A drone's battery, 93 × 168 × 300 mm and 7 kg, is lowered upright into a bay, and a guide at each of its narrow sides leads it down and carries the tray it stands on. Taking the tray's top and the pack's centre as datum, the bay's plate lies 270 mm up. Both tray and plate offer M4 bolt holes 100.6 mm to the side, 28 mm either way along the pack's 93 mm depth. At full thrust each guide carries 135 N downward. Nuts must be reachable from outside with the pack's space kept clear. Build 600 a year, for wet outdoor use.

One folded sheet can be rail, hanger and bracket at once. I cut it by laser from 2 mm 5052, which bends well and resists water, and anodise it.

The flat face stands 0.6 mm off the pack. Two 15 mm flanges turn in round the pack's corners with the same play, so it can't shift fore or aft. They stop 20 mm short of each end, which leaves the bends there free.

At top and bottom, 80 mm wide tabs turn outward, away from the pack, so the nuts lie in the open. The bolts pull 15 mm from the wall: 135 N × 15 mm = 2.0 N·m on a section of 53 mm³, or 38 MPa. The wall takes on the same moment, and is weakest between the end windows' corners and the ends of the flanges: two necks of 10.8 mm have 14 mm³, which makes about 140 MPa. 5052 in temper H32 yields at about 193 MPa, so it holds.

So even full thrust doesn't need a full wall. Four windows of 62 × 49 mm take out about 64 g, and the 11 mm bars between them keep the face straight as the pack slides by.

The model, in build123d:

```python
"""Battery guide. A ladder-like channel; y = 0 is the face that the battery slides on."""

from build123d import *

ARM_Z = 595  # arm axes above the skids
CLEAR = {3: 3.4, 4: 4.5, 5: 5.5, 6: 6.6, 8: 9}
RAIL_H = 40
BATTERY_L = 93
BATTERY_Z = 345
BAY_PLAY = 0.6
BAY_Z = ARM_Z + RAIL_H / 2
SHEET_T, SHEET_R, WINDOW_CORNER = 2, 2, 8
GUIDE_H = BAY_Z - BATTERY_Z
GUIDE_FLANGE, GUIDE_TAB, GUIDE_TAB_W, GUIDE_SHORT = 15, 24, 80, 20
GUIDE_WINDOWS, GUIDE_WINDOW_W, GUIDE_BAR = 4, 62, 11
GUIDE_SCREWS = [(a * 28, 16) for a in (-1, 1)]
UP = (Align.CENTER, Align.CENTER, Align.MIN)


def hole(d, at, along, depth):
    with Locations(Plane(at, z_dir=along)):
        Cylinder(d / 2, depth, align=UP, mode=Mode.SUBTRACT)


def holes(d, places, z, depth):
    for x, y in places:
        hole(d, (x, y, z), (0, 0, 1), depth)


def folded(points, plane):
    """The section of bent sheet along its middle line."""
    with BuildSketch(plane) as section:
        with BuildLine():
            FilletPolyline(*points, radius=SHEET_R + SHEET_T / 2)
        trace(line_width=SHEET_T)
    return section.sketch


GUIDE_WINDOW_H = (GUIDE_H - 2 * GUIDE_SHORT + GUIDE_BAR) / GUIDE_WINDOWS - GUIDE_BAR
GUIDE_WINDOW_Z = [GUIDE_SHORT + GUIDE_WINDOW_H / 2 + k * (GUIDE_WINDOW_H + GUIDE_BAR) for k in range(GUIDE_WINDOWS)]

x, y = BATTERY_L / 2 + BAY_PLAY + SHEET_T / 2, SHEET_T / 2
with BuildPart() as guide:
    extrude(folded([(-x, -GUIDE_FLANGE), (-x, y), (x, y), (x, -GUIDE_FLANGE)], Plane.XY.offset(GUIDE_SHORT)), GUIDE_H - 2 * GUIDE_SHORT)
    extrude(folded([(GUIDE_TAB, y), (y, y), (y, GUIDE_H - y), (GUIDE_TAB, GUIDE_H - y)], Plane.YZ), GUIDE_TAB_W / 2, both=True)
    with BuildSketch(Plane.XZ):
        with Locations(*[(0, z) for z in GUIDE_WINDOW_Z]):
            RectangleRounded(GUIDE_WINDOW_W, GUIDE_WINDOW_H, WINDOW_CORNER)
    extrude(amount=SHEET_T, both=True, mode=Mode.SUBTRACT)
    holes(CLEAR[4], GUIDE_SCREWS, 0, GUIDE_H)

result = guide.part
```
